- Water tank, and lower half of a drawer that slides into the rear of a mopping robot.
- Datum: robot's centre, floor at z = 0, x rearward.
- Bay: foam seal at x = 75; sides at y = ±119.3; a shelf at z = 21.4 carries the drawer beyond y = ±115. The rear is flush with a wall of radius 163.5 at z = 20, leaning in 0.04 mm per mm.
- A dust box joins permanently at z = 42.5; its floor dips to z = 38.
- Hold at least 250 ml.
- A pump, 16 × 34 × 13 mm, with 3 mm hose barbs at z = 16.3, must stay dry. Its contacts face forward at y = 63, z = 24.
- A cover, 22.8 × 96.6 × 1.6 mm, closes the pump's bay from below, flush at z = 12.5. Two 2.2 mm thread-forming screws hold it at (94.5, -13.5) and (94.5, 72.5), and two tabs on it close slots in the bay's front wall, at y = -6.3 and below the contacts.
- A mop plate hangs below z = 12.5, with hollow side blocks, open on top, that rise to z = 18.5 beyond y = ±89.8. It has pegs of about 4.3 mm at (116, ±70.7), up to z = 16, and hooks at x = 91.5 to 98.5, y = ±112, catching at z = 15. Cloth drag up to 31 N.
- 60,000 a year.

The neighbours set the outside: narrow between the mop plate's side blocks, then two wings above z = 21.5 that slide on the shelf. The tank is injection moulded in ABS, which can be hot-plate welded to a dust box of the same plastic, so the long seam needs no gasket. Walls are about 2.5 mm at the top, which also gives the weld a broad rim. Draft thickens them downward, to 3 mm at the front and sides and to 3.8 mm at the foot of the rear wall, whose outside leans in; the first mouldings must be checked there for sink marks.

The rim is moulded at z = 43.5, as welding takes about 1 mm off it. A rim moulded at z = 42.5 would have no plastic for the hot plate to melt, and the drawer would end up about 1 mm too low. The dust box loses as much, so its designer is asked to mould its rim 1 mm lower, at z = 41.5. Before the moulds are made, both allowances must be proved in welding trials. The bead outside must be trimmed, as only 0.5 mm is free at each side. Inside, the dust box's sunk floor stands only about 0.1 mm from the tank's front and rear walls; its designer is asked to set it back there by about 1 mm to give the bead room, and the welding fixture must then align the two parts.

A bay for the pump opens in the underside, with walls of 2.4 mm to the water. A barb moulded into its rear wall is the outlet. Its 1.5 mm bore lies about 0.5 mm above the tank's floor, so little water stays behind, and both hoses remain in the dry.

The mop's pegs enter blind holes in 8.4 mm bosses. They take the drag, about 15 N each, and don't pierce the tank. Lugs under the wings have windows for the hooks, which then only hold the plate up.

A finger scoop, about 62 mm wide, is sunk into the rear edge. The volume is estimated at 313 ml; to be measured.

The part in FreeCAD (millimetres):

```python
"""Tank."""

import math
import FreeCAD as App
import Part
from FreeCAD import Vector

STOUT, WALL, THIN = 2.5, 2, 1.6
COVE = WALL / 2
DRAFT, FINE = 1, 0.6  # degrees: usual, and on tall walls
PILOT = 1.7
BOSS = 4.8
BODY_R, SKIRT_Z, LEAN = 163.5, 20, 0.04  # the side wall leans in by LEAN a millimetre
BIN_X = 75
BIN_Y = 119
BIN_Z = 12.5
BIN_STEP = (88, 21.5)
BIN_SEAM = 42.5
MELT = 1  # the rim's extra height, which the hot plate melts away
PUMP_BAY, PUMP_ROOF, PUMP_X, PUMP_Y, PUMP_SCREWS = (77.8, 99, -18, 77), 27.5, 88.4, (24, 58), [(94.5, -13.5), (94.5, 72.5)]
CONTACT_Y = 63
CONTACT_Z = 24
INTAKE = (84, -6.3)
BARB_D = 3
PORT_Z = 16.3
LUG_X = (91, 99)
LUG_Y = 112
LUG_Z = 15
MOP_PEG = (116, 70.7)
MOP_PEG_Z = 16

UP = Vector(0, 0, 1)


def wall_r(z):
    return BODY_R - LEAN * (z - SKIRT_Z)


def outline(x0, x1, y0, y1, z, r=0):
    """The edges round a rectangle at z, its corners rounded by r."""
    if not r:
        points = [Vector(x0, y0, z), Vector(x1, y0, z), Vector(x1, y1, z), Vector(x0, y1, z)]
        return [Part.makeLine(a, b) for a, b in zip(points, points[1:] + points[:1])]
    centres = [(x1 - r, y0 + r, 270), (x1 - r, y1 - r, 0), (x0 + r, y1 - r, 90), (x0 + r, y0 + r, 180)]
    arcs = [Part.makeCircle(r, Vector(x, y, z), UP, start, start + 90) for x, y, start in centres]
    edges = []
    for arc, following in zip(arcs, arcs[1:] + arcs[:1]):
        edges += [arc, Part.makeLine(arc.Vertexes[-1].Point, following.Vertexes[0].Point)]
    return edges


def pad(x0, x1, y0, y1, z0, z1, r=0, draft=DRAFT):
    """A block from z0 to z1; it narrows on the way by the draft."""
    inset = abs(z1 - z0) * math.tan(math.radians(draft))
    first = outline(x0, x1, y0, y1, z0, r)
    last = outline(x0 + inset, x1 - inset, y0 + inset, y1 - inset, z1, r - inset if r else 0)
    faces = [Part.Face(Part.Wire(first)), Part.Face(Part.Wire(last))]
    for a, b in zip(first, last):
        a0, a1 = [v.Point for v in a.Vertexes]
        b0, b1 = [v.Point for v in b.Vertexes]
        if isinstance(a.Curve, Part.Circle):
            faces.append(Part.makeLine(a0, b0).revolve(a.Curve.Center, UP, 90))
        else:
            faces.append(Part.Face(Part.makePolygon([a0, a1, b1, b0, a0])))
    return Part.Solid(Part.Shell(faces))


def post(start, end, d, draft=DRAFT):
    """A round post from start, where it has the diameter d, to end."""
    axis = end - start
    return Part.makeCone(d / 2, d / 2 - axis.Length * math.tan(math.radians(draft)), axis.Length, start, axis)


def seat(at, z0, z1, d, draft=0):
    """A bore up from z0, with its lead-in, which runs on below z0."""
    lead_in = Part.makeCone(d / 2 + 0.6, d / 2, 1, Vector(*at, z0 - 0.5))
    bore = Part.makeCone(d / 2, d / 2 - (z1 - z0) * math.tan(math.radians(draft)), z1 - z0 - 0.5, Vector(*at, z0 + 0.5))
    return lead_in.fuse(bore)


def pilot(at, z0, z1, d=PILOT):
    """The hole in which a screw forms its thread."""
    return seat(at, z0, z1, d + 0.06, FINE)


def is_sharp(solid, edge):
    """Whether the two faces at an edge meet at an angle."""
    at = edge.valueAt((edge.FirstParameter + edge.LastParameter) / 2)
    normals = [f.normalAt(*f.Surface.parameter(at)) for f in solid.ancestorsOfType(edge, Part.Face)]
    return normals[0].getAngle(normals[-1]) > 0.01


def rooted(solid, z, radius):
    """What stands over a wall's face at z, with a fillet round its root."""
    wall = Part.makeBox(400, 400, 9, Vector(-200, -200, z - 9))
    joined = wall.fuse(solid).removeSplitter().Solids[0]
    root = [e for e in joined.Edges if isinstance(e.Curve, Part.Circle) and abs(e.CenterOfMass.z - z) < 0.01]
    return joined.makeFillet(radius, root).cut(wall)


def both(*solids):
    """Features of the right side, with their twins on the left."""
    return [*solids, *(s.mirror(Vector(0, 0, 0), Vector(0, 1, 0)) for s in solids)]


def round_wall(r0, r1, z0, z1):
    """All that lies inside a leaning side wall; the seam is at the front, clear of the tank."""
    return Part.makeCone(r0, r1, z1 - z0, Vector(0, 0, z0)).rotated(Vector(0, 0, 0), UP, 180)


def tank_body(inset):
    """The tank from outside, or its water room."""
    step_y, step_z = BIN_STEP
    if inset:
        rear = round_wall(wall_r(BIN_SEAM) - inset - 0.45, wall_r(BIN_SEAM) - inset, 5, 45)
        wings = pad(BIN_X + 0.25 + inset, 170, inset + 0.25 - BIN_Y, BIN_Y - inset - 0.25, BIN_SEAM + MELT + 1, step_z + inset, 2, FINE)
        middle = pad(BIN_X + 0.25 + inset, 170, inset - step_y, step_y - inset, BIN_SEAM + MELT + 1, BIN_Z + inset, 2, FINE)
    else:
        rear = round_wall(wall_r(0) - 0.1, wall_r(90) - 0.1, 0, 90)
        wings = pad(BIN_X, 170, -BIN_Y, BIN_Y, step_z, BIN_SEAM + MELT, 3, FINE)
        middle = pad(BIN_X, 170, -step_y, step_y, step_z, BIN_Z, 0, FINE)
    return wings.fuse(middle).removeSplitter().common(rear).removeSplitter().Solids[0]


def finger_scoop(grow):
    corners = [(-34 - 2 * grow, 11), (34 + 2 * grow, 11), (20 + grow / 2, 18 + grow), (-20 - grow / 2, 18 + grow), (-34 - 2 * grow, 11)]
    scoop = Part.Face(Part.makePolygon([Vector(140, y, z) for y, z in corners])).extrude(Vector(30, 0, 0))
    scoop = scoop.makeFillet(6, [e for e in scoop.Edges if e.BoundBox.XLength > 29 and e.CenterOfMass.z > 17])
    return scoop.common(pad(148 - grow, 175, -50, 50, 11, 25, 0, 20))


def pump_bay(grow, z0, z1):
    x0, x1, y0, y1 = PUMP_BAY
    return pad(x0 - grow, x1 + grow, y0 - grow, y1 + grow, z0, z1, 2 + grow)


def barb_slot(x0, x1):
    """The way for the barb's core through the bay's front wall; the cover closes it."""
    return pad(x0, x1, INTAKE[1] - 3, INTAKE[1] + 3, BIN_Z - 1, PUMP_ROOF, 0, FINE)


tank = tank_body(0)
tank = tank.makeFillet(STOUT / 2, [e for e in tank.Edges if abs(e.CenterOfMass.z - BIN_STEP[1]) < 0.01
                                   and abs(abs(e.CenterOfMass.y) - BIN_STEP[0]) < 0.01])

water = tank_body(STOUT).cut([finger_scoop(WALL), pump_bay(THIN + 0.8, BIN_Z, PUMP_ROOF + WALL)]).removeSplitter().Solids[0]
water = water.makeFillet(1.2, [e for e in water.Edges if e.CenterOfMass.z < BIN_SEAM and is_sharp(water, e)])
tank = tank.cut([water, finger_scoop(0)]).removeSplitter()

bay = pump_bay(0, BIN_Z, PUMP_ROOF).fuse(pump_bay(1, BIN_Z - 1, BIN_Z + THIN)).removeSplitter().Solids[0]
bay = bay.makeFillet(COVE, [e for e in bay.Edges if e.CenterOfMass.z > PUMP_ROOF - 0.01])
tank = tank.cut(bay).removeSplitter()
tank = tank.cut([barb_slot(BIN_X - 2, PUMP_BAY[0] + 2),
                 pad(BIN_X - 2, PUMP_BAY[0] + 2, CONTACT_Y - 5, CONTACT_Y + 5, BIN_Z - 1, CONTACT_Z + 3, 0, FINE)]).removeSplitter()

tank = tank.fuse([*[post(Vector(x, y, BIN_Z + THIN), Vector(x, y, PUMP_ROOF + 1), BOSS, -FINE) for x, y in PUMP_SCREWS],
                  *both(pad(LUG_X[0] - 3, LUG_X[1] + 3, LUG_Y, LUG_Y + 2.2, BIN_STEP[1] + 0.5, BIN_Z, 0, FINE))]).removeSplitter()
tank = tank.fuse([*[pad(PUMP_X - 9, PUMP_X + 9, y, y + 1.4, PUMP_ROOF + 1, PUMP_ROOF - 2.5) for y in (PUMP_Y[0] - 1.6, PUMP_Y[1] + 0.2)],
                  *[pad(x, x + 1.4, PUMP_Y[0], PUMP_Y[1], PUMP_ROOF + 1, PUMP_ROOF - 7)
                    for x in (PUMP_X - 9.6, PUMP_X + 8.2)]]).removeSplitter()  # the pump's seat

# the water's way out
tank = tank.fuse(post(Vector(PUMP_BAY[1] + 0.5, INTAKE[1], PORT_Z), Vector(PUMP_BAY[1] - 5, INTAKE[1], PORT_Z), BARB_D + 0.1)).removeSplitter()
tank = tank.cut(post(Vector(PUMP_BAY[1] - 5, INTAKE[1], PORT_Z), Vector(PUMP_BAY[1] + 3, INTAKE[1], PORT_Z), 1.5, 0.5)).removeSplitter()

lug_slot = Part.makeBox(LUG_X[1] - LUG_X[0], 4, 4, Vector(LUG_X[0], LUG_Y - 1, LUG_Z))
tank = tank.cut([*[pilot(at, BIN_Z + THIN, PUMP_ROOF - 1) for at in PUMP_SCREWS], *both(lug_slot)]).removeSplitter()

# the mop's pegs take its drag here
for at in (MOP_PEG, (MOP_PEG[0], -MOP_PEG[1])):
    peg = post(Vector(*at, BIN_Z + 1), Vector(*at, MOP_PEG_Z + 2.2), 8.4)
    tank = tank.fuse(rooted(peg, BIN_Z + STOUT, COVE)).removeSplitter()
    tank = tank.cut(seat(at, BIN_Z, MOP_PEG_Z + 0.4, 4.55, DRAFT)).removeSplitter()

result = tank
Part.show(result)
```
